- Holds the motor shaft's front bearing and grease seal between reducer and motor in a robot's wrist joint. 600 a year.
- Datum: the reducer's rear face; sizes run toward the motor.
- The reducer has a rim of 54 mm bore, 2 mm high. Six M3 screws on a 49 mm circle pass from it into the housing, whose seat lies at 3 mm.
- Bearing: 24 mm outside, 5 wide, lying from 4 to 9 mm. Seal: 22 mm outside, 3 wide, between reducer and bearing.
- The motor's windings start at 8.5 mm and are 29 mm across inside. Its rotor, 24 mm across, starts at 11.5 mm.
- The shaft runs at up to 3,030 rpm and pushes up to 125 N either way. It must run true to the reducer.
- Seal and bearing must be replaceable.

Running true decides how this is made. The rim and both seats are turned from 6061 in one chucking, so they share an axis. The rim is 53.99 mm, a close fit in the reducer's 54 mm bore.

The plate is 3 mm thick and clamped between reducer and housing by the screws already there, through six 3.4 mm holes. From it a 30 mm hub steps down to a 28 mm nose, which reaches inside the windings with 0.5 mm to spare all round. It ends at 11 mm, 0.5 short of the rotor. Tucking the nose in there, with the ring and the last 0.5 mm of the bearing, makes the joint 2.5 mm shorter.

The seal presses against a 0.5 mm lip. The bearing's seat is 23.99 mm, a light press. A shoulder takes the thrust one way and a spiral ring in a groove 24.8 mm across and 0.7 wide takes it the other way. The flange leaves the shaft toward the motor, so the rear bearing and the rotor, which is bonded to the shaft, must be drawn off first. The rotor must therefore be bonded with a retaining compound of low strength: a strong one lets go only at some 250 °C, which would spoil the magnets. The motor's peak of 0.55 N m loads the bond, 18.5 mm long on a 15 mm shaft, with under 0.1 N/mm², so a weak one holds. Once the flange is off the shaft, the ring lifts out with a small screwdriver, and bearing and seal can then be pressed out.

CAD program (FreeCAD, mm):

```python
"""Wrist bearing flange. z runs from the joint's seam toward the motor; the reducer's rear face lies at z = 29."""

import math
import FreeCAD as App
import Part
from FreeCAD import Vector

GROUND_PLAY = 0.01  # off the rim's diameter, so that it slides into the reducer's bore
CLEARANCE = {2: 2.4, 2.5: 2.9, 3: 3.4, 4: 4.5, 5: 5.5, 6: 6.6, 8: 9}

# What lies on the joint's axis
reducer_h = 29
plate = 3
seal = (17, 22, 3)  # bore, outside, width
bearing_size = (24, 5, 17.9)  # outside, width, outside of the inner ring
retainer = (24.8, 0.7, 0.53, 1.9)  # the front bearing's spiral ring: diameter and width of its groove, its thickness, its radial wall
stator = (37.5, 56.5)

SEAL_LIP, SEAL_ROOM = (1, 0.5), 0.5  # width and thickness of the lip that the shaft seal is pressed against; a seal's seat is so much deeper than the seal
BEARING_PRESS = 0.01  # the front bearing's seat is M7, and both motor bearings have C3 clearance
NOSE, RETAINER_PLAY = 2, 0.05  # the hub's nose is so thick, and stands so far past the bearing
REGISTER = (1, 2)  # width and height of the reducer's rim, which centres the bearing flange

reducer_d = 56
case_screws = (49, 6, 3, 35)  # circle, number, thread, length

front_bearing = reducer_h + SEAL_LIP[1] + seal[2] + SEAL_ROOM
retainer_z = front_bearing + bearing_size[1]
seat = reducer_h + plate
register = reducer_d - 2 * REGISTER[0]


def polar(r, angle, z=0):
    return Vector(r * math.cos(math.radians(angle)), r * math.sin(math.radians(angle)), z)


def circle_of(d, count, z, phase=0):
    return [polar(d / 2, phase + 360 * k / count, z) for k in range(count)]


def case_points(z):
    circle, count, _, _ = case_screws
    return circle_of(circle, count, z, 180 / count)


def chamfered(points, corners, size):
    """A profile of (radius, z) with the corners of those numbers broken."""
    out = []
    for k, p in enumerate(points):
        if k in corners:
            for q in (points[k - 1], points[(k + 1) % len(points)]):
                out.append(tuple(a + size * (b - a) / math.dist(p, q) for a, b in zip(p, q)))
        else:
            out.append(p)
    return out


def bearing_flange_profile():
    r = (register - GROUND_PLAY) / 2
    hub, nose, bore = bearing_size[0] / 2 + plate, bearing_size[0] / 2 + NOSE, (bearing_size[0] - BEARING_PRESS) / 2
    neck, top = stator[0] - 1, retainer_z + NOSE
    seal_r, lip, stop = seal[1] / 2, seal[1] / 2 - SEAL_LIP[0], reducer_h + SEAL_LIP[1]
    return chamfered([(lip, reducer_h), (r, reducer_h), (r, seat), (hub, seat), (hub, neck), (nose, neck), (nose, top),
                      (bore, top), (bore, front_bearing), (seal_r, front_bearing), (seal_r, stop), (lip, stop)], (1, 6, 7, 9), 0.4)


def retainer_groove():
    """Its diameter and its two flanks."""
    d, width, thickness, _ = retainer
    flank = retainer_z + thickness + RETAINER_PLAY
    return d, flank - width, flank


def bearing_flange_holes():
    return [Part.makeCylinder(CLEARANCE[case_screws[2]] / 2, plate + 2, p) for p in case_points(reducer_h - 1)]


points = [Vector(x, 0, z) for x, z in bearing_flange_profile()]
profile = Part.Face(Part.makePolygon(points + points[:1]))
part = profile.revolve(Vector(0, 0, 0), Vector(0, 0, 1), 360)

groove_d, z0, z1 = retainer_groove()
part = part.cut(Part.makeCylinder(groove_d / 2, z1 - z0, Vector(0, 0, z0)))

for hole in bearing_flange_holes():
    part = part.cut(hole)

result = part
Part.show(result)
```
